- Closes the round end of a robot elbow's two covers and continues their domed shape. It goes on last, from outside, and comes off first when the joint's screws and harness under it must be reached.
- Datum: centre of the covers' opening, in the plane of its rim.
- Opening: 96.4 mm across, with a 0.8 mm chamfer. The rim outside it is about 104 mm across.
- Behind the rim the covers have four ledges, each 14 mm wide, at 45° to the elbow's neck and then every 90°. Their backs lie 12 mm below the rim.
- A harness crosses below the opening, up to 3 mm under the rim plane, and leaves along the neck.
- The joint's hub lies 19 mm below the rim.
- No load but handling. Indoors, in full view, white.
- 60 are needed each year.

With 60 a year and a domed shape that must match printed covers, I print the cap in PA12 as well and paint it. The dome stands 19 mm above the rim with a 3 mm wall.

Visible screws would spoil the crown, so four tabs snap behind the ledges. Each is 10 mm wide and 2 mm thick, with a barb that stands out 0.75 mm. To pass the ledge it bends by that much over 12 mm: 1.5 x 2 x 0.75 / 12² = 1.6% strain, which PA12 takes again and again.

Cap and covers may each be 0.2 mm out as printed, so a ledge's back may lie anywhere from 11.6 to 12.4 mm below the cap's rim. A square face with 0.1 mm of play, 12.1 mm down, would miss the deepest ledge by 0.3 mm. Where it did catch, it would be out of reach from outside, and the cap couldn't be pulled off again. So the barb's face slopes, from 11.5 mm below the rim at the tab to 12.7 mm at the barb's tip: it meets the ledge anywhere in that range and takes up the play. At the nominal sizes the tab stays bent in by 0.3 mm, which is 0.6% strain.

The slope also lets go when the cap is levered. For that the outer edge of the cap's rim has a notch outside one tab, on the side away from the neck, 8 mm wide, 1 mm high and 3 mm deep, for a screwdriver. There the tab backs the wall that the notch thins.

The tabs end 15 mm down, 4 mm clear of the hub. At 45° to the neck they also leave the harness its way out.

CAD program (CadQuery, mm):

```python
"""Outer elbow cap, drawn where it sits on the arm.

The origin lies on the elbow's axis (axis 4), 84 mm below the centre of the covers' rim.
The dome points to +y, and the neck runs at 43 degrees from x toward z.
"""

import math
import cadquery as cq

NECK_4 = 47  # the elbow's outer neck leaves axis 4 at this angle, to its link's roll axis
COLUMN = 120
WALL = 3
BARREL = (55, (84, 104), 103)
CAP_RIM = 3.8
CAP_TAB = (10, 2, 12)
CAP_BARB = 0.75
CAP_NOTCH = (8, 1, 97.6)  # for a screwdriver: wide, high, and the diameter of its floor

begin, (crease, crease_d), crown = BARREL
along_x, along_z = math.cos(math.radians(90 - NECK_4)), math.sin(math.radians(90 - NECK_4))
TOWARD_4 = (along_x, 0, along_z)
ELBOW_AT = cq.Plane(origin=(0, 0, 0), xDir=TOWARD_4, normal=(-along_z, 0, along_x))  # x runs along the neck, y along axis 4
SEAT_AT = cq.Plane(origin=(0, crease, 0), xDir=TOWARD_4, normal=(0, -1, 0))  # on the crease, with z into the barrel


def elbow_barrel(wall):
    """The barrel round axis 4, with its crease and crowned end."""
    r = COLUMN / 2 - wall
    corner, tip = (crease_d / 2 - wall, crease - wall / 2), (3, crown - wall)
    # The side leaves the barrel's straight part tangentially and bends in to the crease
    dx, dy = r - corner[0], corner[1] - begin
    half = math.atan2(dx, dy)
    bend = math.hypot(dx, dy) / (2 * math.sin(half))
    middle = (r - bend + bend * math.cos(half), begin + bend * math.sin(half))
    return (
        cq.Workplane(ELBOW_AT)
        .moveTo(0, tip[1])
        .lineTo(*tip)
        .tangentArcPoint(corner, relative=False)
        .threePointArc(middle, (r, begin))
        .lineTo(0, begin)
        .close()
        .revolve(360, (0, 0, 0), (0, 1, 0))
    )


def at_tab(corners, width, angle):
    """A strip of a turned section from corners (diameter, z), where the cap has a tab."""
    strip = (
        cq.Workplane("YZ")
        .polyline([(d / 2, z) for d, z in corners])
        .close()
        .revolve(360, (0, 0, 0), (0, 1, 0))
        .intersect(cq.Workplane("XY").box(COLUMN, width, 40, centered=(False, True, True)))
        .rotate((0, 0, 0), (0, 0, 1), angle)
    )
    return cq.Workplane(obj=strip.val().moved(cq.Location(SEAT_AT)))


opening = crease_d - 2 * CAP_RIM
width, thick, length = CAP_TAB
outside = opening - 0.1

part = (
    elbow_barrel(0)
    .edges("%CIRCLE")
    .filter(lambda e: abs(e.radius() - crease_d / 2) < 0.01)
    .fillet(12)
    .intersect(cq.Workplane(SEAT_AT).circle(COLUMN / 2).extrude(-30))
    .cut(elbow_barrel(WALL))
)

# The barbs' faces slope, to take up the play and to let go; the tabs are drawn unbent
tab = [
    (outside - 2 * thick, -2),
    (outside, -2),
    (outside, length - 0.5),
    (opening + 2 * CAP_BARB, length + 0.7),
    (opening + 2 * CAP_BARB, length + 1.2),
    (outside - 0.6, length + 3),
    (outside - 2 * thick, length + 3),
]
for angle in (45, 135, 225, 315):
    part = part.union(at_tab(tab, width, angle))

notch_width, notch_height, notch_floor = CAP_NOTCH
notch = [(notch_floor, -notch_height), (COLUMN, -notch_height), (COLUMN, 1), (notch_floor, 1)]
result = part.cut(at_tab(notch, notch_width, 135))
```
